- Turns a lifting shaft's rotation into the push on a link. It swings through 112 degrees, a few hundred times a day.
- Datum: the shaft's axis and its end shoulder, outward positive.
- Shaft end: 24 mm diameter, 19 mm long, with a parallel key 8 wide that stands 3 mm proud for 18 mm of that length.
- Link pin: a 12 mm shoulder screw with an M10 thread 16 mm long, 30 mm from the axis, on the side away from the key. The link needs 12 of its 20 mm shoulder, outside the crank.
- A bearing block stands 7 mm behind the shoulder.
- Load: 3.3 kN from the link at up to 30 mm of lever, so 99 N m.
- Dry, dusty warehouse; no upkeep wanted.
- 1,200 a year.

Key pressure decides the material. 99 N m at 12 mm radius is 8.25 kN, on 18 x 3 mm of key: 153 MPa. That is too near the yield of plain structural steel for a load that returns hundreds of times a day, so I take C45, at about 305 in this thickness.

The outline is flat, so the blank is plasma-cut from 19 mm plate, as thick as the shaft end is long. It is then bored, broached and blackened. The hub is 48 mm across, which leaves 8.7 mm over the keyway. The eye is 26 mm, with 7 mm round the pin's seat.

The link pulls outside the crank, so a thread alone would be bent. A 12 mm seat, 8 mm deep, therefore takes the rest of the shoulder and carries shear and bending; the thread only clamps. The screw's end comes out 5 mm at the back and stays 2 mm off the bearing block. An M6 set screw over the key keeps the crank on its shaft.

CAD program (build123d, mm):

```python
"""Crank."""

from math import acos, cos, degrees, radians, sin
from build123d import *

IN3_4 = 19.05
THROW = 30
ARM_T = IN3_4
ARM_EYE = 26
CRANK_SEAT = 24
KEY_W = 8
KEYWAY = {8: 3.3, 6: 2.8, 5: 2.3}  # depth in the hub, DIN 6885
CRANK_HUB = 48
JOURNAL_D = 12
JOURNAL_SUNK = 8  # of each shoulder stand in a bored seat, which takes the shear and the bending


def polar(r, angle):
    return r * cos(radians(angle)), r * sin(radians(angle))


def arm(hub_r, eye_r, length):
    """Two circles on the x axis and the tangents between them."""
    angle = degrees(acos((hub_r - eye_r) / length))
    (hx, hy), (ex, ey) = polar(hub_r, angle), polar(eye_r, angle)
    return Face(Wire([
        Edge.make_three_point_arc((hx, hy), (-hub_r, 0), (hx, -hy)),
        Edge.make_line((hx, -hy), (length + ex, -ey)),
        Edge.make_three_point_arc((length + ex, -ey), (length + eye_r, 0), (length + ex, ey)),
        Edge.make_line((length + ex, ey), (hx, hy)),
    ]))


def level(z, down=False):
    """The plane at height z; holes go in against its normal."""
    return Plane((0, 0, z), x_dir=(1, 0, 0), z_dir=(0, 0, -1 if down else 1))


def drill(plane, points, d, depth=None):
    with Locations(*[plane * Pos(*p) for p in points]):
        if depth:
            Cylinder(d / 2, depth, align=(Align.CENTER, Align.CENTER, Align.MAX), mode=Mode.SUBTRACT)
        else:
            Hole(d / 2)


def block(x0, x1, y0, y1, z0, z1, mode=Mode.ADD):
    with Locations((x0, y0, z0)):
        Box(x1 - x0, y1 - y0, z1 - z0, align=Align.MIN, mode=mode)


def keyway(bore, width, length):
    block(0, bore / 2 + KEYWAY[width], -width / 2, width / 2, 0, length, Mode.SUBTRACT)


def journal_seat(point):
    drill(level(ARM_T), [point], 10)
    drill(level(ARM_T), [point], JOURNAL_D, JOURNAL_SUNK)


hub = CRANK_HUB
bore = CRANK_SEAT
length = THROW
angle = 180

with BuildPart() as part:
    with BuildSketch():
        add(Rot(0, 0, angle) * arm(hub / 2, ARM_EYE / 2, length))
    extrude(amount=ARM_T)
    drill(level(ARM_T), [(0, 0)], bore)
    journal_seat(polar(length, angle))
    keyway(bore, KEY_W, ARM_T)
    drill(Plane.YZ.offset(hub / 2), [(0, ARM_T / 2)], 6, hub / 2)

result = part.part
```
